When the fingers of a prosthetic hand close, this link pushes the thumb against them with up to 320 N; it joins a pin on the fingers and a pin on the thumb, 41.6 mm apart, and swings a few degrees at each stroke. Both pins run in bronze bushes, 8.53 mm outside at the finger end and 6.53 mm at the thumb end, where a collar and a clip leave 3.2 mm of length. At full opening the knuckle's 10 mm collar lies on the wrist side, with its axis 11 mm along from the finger pin and 10.2 mm off the line between the pins; 2,000 links are needed a year, working under a glove in some damp.

A flat bar with two eyes does the job, so it is laser cut from 3 mm S355, which fits the 3.2 mm at the clip if the sheet is true to size. Hot-rolled sheet may be 0.2 mm over and would then bind, so only sheet that measures 3.1 mm or less is used. Only the eyes are finished, to 8.5 and 6.5 mm, for pressed-in bushes.

The body is 6 mm wide and bows 2.5 mm toward the wrist. It still passes the knuckle's collar, but by only about 0.2 mm, so the cut edge must be clean there. The push bends the bow with 320 N × 2.5 mm / 18 mm³ = 44 MPa and adds 18 MPa of plain compression, far below the steel's 355. Buckling is no concern at this length.

The eyes have 5.75 and 4.75 mm outer radius, so 1.5 mm of steel surrounds each bush. The link is tumbled to take off the burr, then blackened and oiled, as blackening alone would not keep rust off in the damp under the glove. The bushes' 8.53 and 6.53 mm outside sizes, the 3.1 mm limit on the sheet and this finish stand as notes in the model below.

The part in build123d (millimetres):

```python
"""Link, tumbled, then blackened and oiled against the damp under the glove."""

import math
from build123d import *

def polar(radius, angle, about=(0, 0)):
    return (about[0] + radius * math.cos(math.radians(angle)), about[1] + radius * math.sin(math.radians(angle)))


LEAD_IN, HUB_LEAD = 0.3, 0.2
FAST_MODULE = 0.6
PINION_TEETH = 15
WHEEL_TEETH = 45
SLOW_MODULE = 0.8
COUNTER_TEETH = 11
SECTOR_TEETH = 52
MOTOR = (0, 45)
COUNTER = (0, MOTOR[1] + FAST_MODULE * (PINION_TEETH + WHEEL_TEETH) / 2)
KNUCKLE_ANGLE = 134
KNUCKLE = polar(SLOW_MODULE * (COUNTER_TEETH + SECTOR_TEETH) / 2, KNUCKLE_ANGLE, COUNTER)
THUMB = (23, 78)
CRANK = polar(15, 62.5)  # the cross pin, from the knuckle
TAIL = polar(12.5, -105)  # the link pin, from the thumb's pivot
LINK_T = 3  # sheet that measures 3.1 at most, for the 3.2 between collar and clip
LINK_W = 6
LINK_EYE_R = 4.75
LINK_SAG = 2.5
LINK_BUSH_D, CRANK_BUSH_D, LINK_CRANK_R = 6.5, 8.5, 5.75  # greased bronze bushes in both eyes, 6.53 and 8.53 outside


def section(outline, bore=0.0, lead=LEAD_IN):
    """The half section to revolve about z: an outline (radius, z) closed by the axis, or by a bore with chamfered mouths."""
    z0, z1, r = outline[0][1], outline[-1][1], bore / 2
    inside = [(r + lead, z1), (r, z1 - lead), (r, z0 + lead), (r + lead, z0)] if bore and lead else [(r, z1), (r, z0)]
    with BuildSketch(Plane.XZ, mode=Mode.PRIVATE) as half:
        Polygon(*outline, *inside, align=None)
    return half.sketch


def led_bore(diameter, length, from_below=False, lead=LEAD_IN):
    """A bore from z = 0 up, with a lead-in on the side where its shaft enters."""
    r = diameter / 2
    with BuildPart(mode=Mode.PRIVATE) as bore:
        revolve(section([(r + lead, 0), (r, lead), (r, length)] if from_below else [(r, 0), (r, length - lead), (r + lead, length)]), Axis.Z)
    return bore.part


CRANK_AT = (KNUCKLE[0] + CRANK[0], KNUCKLE[1] + CRANK[1])
TAIL_AT = (THUMB[0] + TAIL[0], THUMB[1] + TAIL[1])
LINK_L = math.dist(CRANK_AT, TAIL_AT)
LINK_EYES = [(0, LINK_CRANK_R, CRANK_BUSH_D), (LINK_L, LINK_EYE_R, LINK_BUSH_D)]


def link_outline():
    with BuildSketch(mode=Mode.PRIVATE) as outline:
        SlotArc(Edge.make_three_point_arc((0, 0), (LINK_L / 2, -LINK_SAG), (LINK_L, 0)), LINK_W)
        for x, radius, _ in LINK_EYES:
            with Locations((x, 0)):
                Circle(radius)
        fillet(outline.vertices().filter_by_position(Axis.X, 1, LINK_L - 1).filter_by(lambda v: abs(v.Y) > 1), LINK_T)
    return outline.sketch


with BuildPart() as link:
    extrude(link_outline(), LINK_T)
    for x, _, bore in LINK_EYES:
        with Locations((x, 0)):
            add(led_bore(bore, LINK_T, True, HUB_LEAD), mode=Mode.SUBTRACT)

result = link.part
```
